Ice cream mix at 2 to 4 °C stands in an open hopper, and this part is the underside of its insulated lid, facing the mix. The lid's shell measures 225.6 × 359.6 mm inside, is open at its four corners by upright slits about 3.4 mm wide, and holds a 20 mm foam slab above this part; below, the lid rests on a flat rim, 220 × 350 mm outside, round an opening of 180 × 310 mm. An M8 level probe passes through on the long centreline, 120 mm behind the rim's front edge, and clamps from below with a 16 mm flange. Condensate and daily washing must not reach the foam. One for each of 200 machines a year.

The foam carries this sheet from above, so it needs hardly any stiffness of its own; it has to be a clean, tight skin. A flat 0.8 mm sheet of 304 does that at about 0.5 kg, with no bends or pockets to hold milk.

I make it 220 × 350 mm, the same as the rim. It then rests on 20 mm of flat metal all round the opening. Inside the shell it leaves about 3 mm at the sides and 5 mm at the ends, room for a continuous bead of food-grade sealant that keeps water below the sheet from the foam. Washing water could still come in above the bead through the shell's open corners, so the same sealant fills those four slits from the shell's top down to this sheet.

The probe's hole is 8.5 mm, and the 16 mm flange covers its edge by almost 4 mm. Bare steel on steel is not watertight, and water would creep through to the foam, so the flange is bedded in the same sealant. So is the probe's nut on top of the shell, thread included, or washing water would run down the probe into the foam. Only foam backs the sheet here, so the nut is tightened just until sealant shows all round the flange; once cured, the sealant in the thread keeps the nut from working loose. The corners have 3 mm radii. Laser cutting gives outline and hole at once; after that the edges are only deburred, so that they cut neither the fitter nor whoever washes the lid.

The part in CadQuery (millimetres):

```python
"""Lid liner.

x runs from the long centreline, y back from the rim's front edge. z counts from the axis of the
freezing cylinder under the hopper, so the sheet's underside, on the rim, lies at z = 284.2.

Fitted with food-grade sealant, which isn't drawn: round the sheet's edge, in the shell's four
corner slits, between the probe's flange and the sheet, and under the probe's nut and in its thread.
"""

import cadquery as cq

SKIN = 1.2  # most cabinet sheet
LINER_T = 0.8
CASE_W = 220
CASE_L = 350
CASE_TOP = 283

PROBE_AT = (0, 120, CASE_TOP + SKIN)

t = LINER_T
hole = 8.5

result = (
    cq.Workplane("XY", origin=(0, 0, CASE_TOP + SKIN))
    .rect(CASE_W, CASE_L)
    .extrude(t)
    .translate((0, CASE_L / 2, 0))
    .edges("|Z")
    .fillet(3)
    .cut(cq.Workplane("XY", origin=PROBE_AT).circle(hole / 2).extrude(t))
)
```
